Under a robot vacuum's nose, two contact plates meet the sprung pins of a charging dock. One design must serve left and right, so 100,000 a year are needed.

The plates' centres lie 48.4 mm to each side of the robot's centre line and 113 mm ahead of its centre, flat against a plastic floor 3 mm thick. The floor curves upward beyond 138 mm from the robot's centre; a plate may overhang that line by 3 mm at most. A pin can land up to 15 mm sideways and 11 mm fore or aft of the plate's centre.

Through the floor there are two slots, each 18.9 to 20.3 mm from the plate's centre: 6.4 mm long at the inner end, and at the outer from 3.2 mm ahead of the plate's middle to 6.8 mm behind it (on the right, the other way round). Inside, a push-on receptacle for a 2.8 x 0.5 mm tag takes off 1 A at 20 V. Wet mopping and daily rubbing by the pins are normal.

A thin, flat contact in this number is a stamping. I choose brass strip, 0.5 mm thick, because it conducts well, bends sharply and is already as thick as the receptacle's tag. Nickel plating stands the rubbing and the damp.

The face is 40 x 32.7 mm, which covers the pins' scatter. A square outer corner would lie 146 mm from the robot's centre, far out on the curved floor. I cut the outer corners by 14.6 x 7 mm, which brings them back to about 140 mm. Both are cut, so the plate can be turned round for the other side.

A tab 6 mm wide rises at each end, passes its slot and folds over inside, with 0.05 mm of play on the 3 mm floor. That holds the plate without screws. Beside the outer tab a 2.8 mm tag rises 10 mm for the lead, so nothing needs soldering. Small reliefs beside each bend stop the sheet from tearing.

The part in CadQuery (millimetres):

```python
"""Charging plate, drawn as fitted on the robot's left.

The origin is the middle of the face that the pins touch; x points outward, y to the robot's rear and z up through the floor.
The tabs are drawn folded over; they are stamped upright, so that they pass the slots.
"""

import cadquery as cq

FLOOR_T = 3
PLATE_L = 40
PLATE_W = 32.7
PLATE_T = 0.5
PLATE_TAB = 6
TAG_Y, TAG_W, TAG_RISE = 5.2, 2.8, 10  # push-on tag 2.8 x 0.5 to IEC 61210

PLATE_CORNER = (14.6, 7)  # cut off the outer corners, along and across
PLATE_RISE, PLATE_FOLD, PLATE_RADIUS = FLOOR_T - 2 * PLATE_T + 0.05, 3, PLATE_T
PLATE_ROOT, PLATE_RELIEF = PLATE_L / 2 - PLATE_RADIUS - PLATE_T, (0.4, 0.8)

inner, outer = PLATE_RADIUS, PLATE_RADIUS + PLATE_T
deep, wide = PLATE_RELIEF


def relief(x0, x1, y0, y1):
    return cq.Workplane("XY", origin=(x0, y0, 0)).rect(x1 - x0, y1 - y0, centered=False).extrude(PLATE_T)


x, y = PLATE_L / 2, PLATE_W / 2
plate = (
    cq.Workplane("XY")
    .polyline([
        (-x, y),
        (x - PLATE_CORNER[0], y),
        (x, y - PLATE_CORNER[1]),
        (x, -y + PLATE_CORNER[1]),
        (x - PLATE_CORNER[0], -y),
        (-x, -y),
    ])
    .close()
    .extrude(PLATE_T)
)
plate = plate.edges("|Z").edges("not <X").fillet(2)
plate = plate.edges("|Z and <X").fillet(1.5)

plate = plate.cut(relief(-PLATE_L, deep - PLATE_ROOT, -PLATE_TAB / 2 - wide, PLATE_TAB / 2 + wide))
plate = plate.cut(relief(PLATE_ROOT - deep, PLATE_L, -PLATE_TAB / 2 - wide, TAG_Y + TAG_W / 2 + wide))

tab = (
    cq.Workplane("XZ")
    .moveTo(PLATE_ROOT - 1, 0)
    .hLine(1)
    .tangentArcPoint((outer, outer))
    .vLine(PLATE_RISE)
    .tangentArcPoint((-outer, outer))
    .hLine(-PLATE_FOLD)
    .vLine(-PLATE_T)
    .hLine(PLATE_FOLD)
    .tangentArcPoint((inner, -inner))
    .vLine(-PLATE_RISE)
    .tangentArcPoint((-inner, -inner))
    .hLine(-1)
    .close()
    .extrude(PLATE_TAB / 2, both=True)
)

tag = (
    cq.Workplane("XZ", origin=(0, TAG_Y, 0))
    .moveTo(PLATE_ROOT - 1, 0)
    .hLine(1)
    .tangentArcPoint((outer, outer))
    .vLine(TAG_RISE)
    .hLine(-PLATE_T)
    .vLine(-TAG_RISE)
    .tangentArcPoint((-inner, -inner))
    .hLine(-1)
    .close()
    .extrude(TAG_W / 2, both=True)
)

result = plate.union(tab).union(tab.rotate((0, 0, 0), (0, 0, 1), 180)).union(tag)
```
